- Moving front plate of a guided air cylinder; the customer's tool bolts to it.
- Datum: cylinder axis on the plate's back face; x across, z up.
- Tools: M16 on 190 x 80, 20 mm of thread, on a flat front face with nothing proud.
- Guide rods: 40 diameter at x ±95, z 0, tapped M20. Low-head screws, head 30 x 12, on spring washers 33.6 x 4.
- Piston rod: a fitting with a 33 shank and a 46 hexagon head, 12 thick, clamps 18 mm of plate on the axis against a 60 mm washer. It must find its own centre within 0.5 mm.
- An M27 stop bolt strikes the back at x 107, z 47 with 7,150 N. An absorber's 8 mm plunger strikes at x -107, z 47 with about 6 kN, every cycle.
- Thrust 7,850 N on the axis. 300 a year.

The plunger lands 6 kN on a tip 7 mm across inside its chamfer, about 160 MPa each cycle. C45 takes that without inserts, where I would expect aluminium to dent. The plate is milled from sawn flat bar and nickel plated, with both rod seats bored in one set-up.

At 246 x 126 mm it covers the stop bolt's whole face with 2.5 mm to spare at the edges. The stop bolt strikes partly over a tool hole, so the tool holes are blind. With tap run-out and drill point they go 28.5 mm deep, which sets the 32 mm thickness.

Rod seats 4 mm deep locate the guide rods. The screws sink 17 mm and the fitting 14, so both stay below the face. The 34 mm centre hole gives the fitting its 0.5 mm.

With a tool held at its screws, bending is 7,850 x 190 / 4 = 373 N m. The 18 mm floor alone would see 75 MPa.

The model, in build123d:

```python
"""Tool plate. Origin on the cylinder's axis in the back face, as in the brief, but here y is up and z runs through the thickness toward the front."""

import math
from build123d import *

GUIDE_X = 95
GUIDE_D = 40
EDGE = 0.5  # lead-in of the sinks, rod seats and tool holes
DRILL_POINT = 140
THREADS = {5: (0.8, 4.2), 12: (1.75, 10.2), 14: (2, 12), 16: (2, 14), 18: (2.5, 15.5), 20: (2.5, 17.5)}  # ISO coarse: pitch, tap drill
CLEARANCE = {12: 13.5, 16: 17.5, 20: 22}  # ISO 273 medium
RUN_OUT = 3  # pitches drilled past a blind thread
PLATE_W = 246
PLATE_H = 126
PLATE_T = 32
PLATE_R = 6
TOOL_PITCH, TOOL_THREAD = (2 * GUIDE_X, 80), 16
TOOL_TAP = 20  # blind, so that the stop bolt strikes a closed face
FRONT_SCREW = 20
FRONT_SINK_D = 38
FRONT_SINK = 17
FRONT_SEAT = 4
FITTING_SINK_D = 66
FITTING_SINK = 14
FITTING_HOLE_D = 34
SIDES = (-1, 1)


def slope(degrees):
    return math.tan(math.radians(degrees))


def point_of(d):
    """Height of a drill's point."""
    return d / 2 / slope(DRILL_POINT / 2)


def pair(x, y=0):
    return [(side * x, y) for side in SIDES]


def half_section(*points):
    """Half the section of a round piece about Z, from (diameter, z) corners."""
    with BuildSketch(Plane.XZ) as section:
        Polygon(*[(d / 2, z) for d, z in points], align=None)
    return section.sketch


def sunk(d, depth, lead=EDGE):
    """A flat-bottomed hole down from z = 0, with a lead-in."""
    mouth = [(d + 2 * lead, 0), (d, -lead)] if lead else [(d, 0)]
    with BuildPart() as hole:
        revolve(half_section((0, 0), *mouth, (d, -depth), (0, -depth)), Axis.Z)
    return hole.part


def tapped(d, depth):
    """A blind coarse thread down from z = 0, with its tap drill's run-out."""
    pitch, core = THREADS[d]
    floor = depth + RUN_OUT * pitch
    with BuildPart() as hole:
        revolve(half_section((0, 0), (d + 2 * EDGE, 0), (d, -EDGE), (d, -depth), (core, -depth), (core, -floor), (0, -floor - point_of(core))), Axis.Z)
    return hole.part


with BuildPart() as plate:
    with BuildSketch():
        RectangleRounded(PLATE_W, PLATE_H, PLATE_R)
    extrude(amount=PLATE_T)
    Hole(FITTING_HOLE_D / 2)
    with Locations(*pair(GUIDE_X)):
        Hole(CLEARANCE[FRONT_SCREW] / 2)
    with Locations(Plane.XY.rotated((0, 180, 0))):
        with Locations(*pair(GUIDE_X)):
            add(sunk(GUIDE_D, FRONT_SEAT), mode=Mode.SUBTRACT)
    with Locations((0, 0, PLATE_T)):
        add(sunk(FITTING_SINK_D, FITTING_SINK), mode=Mode.SUBTRACT)
        with Locations(*pair(GUIDE_X)):
            add(sunk(FRONT_SINK_D, FRONT_SINK), mode=Mode.SUBTRACT)
        with GridLocations(*TOOL_PITCH, 2, 2):
            add(tapped(TOOL_THREAD, TOOL_TAP), mode=Mode.SUBTRACT)

result = plate.part
```
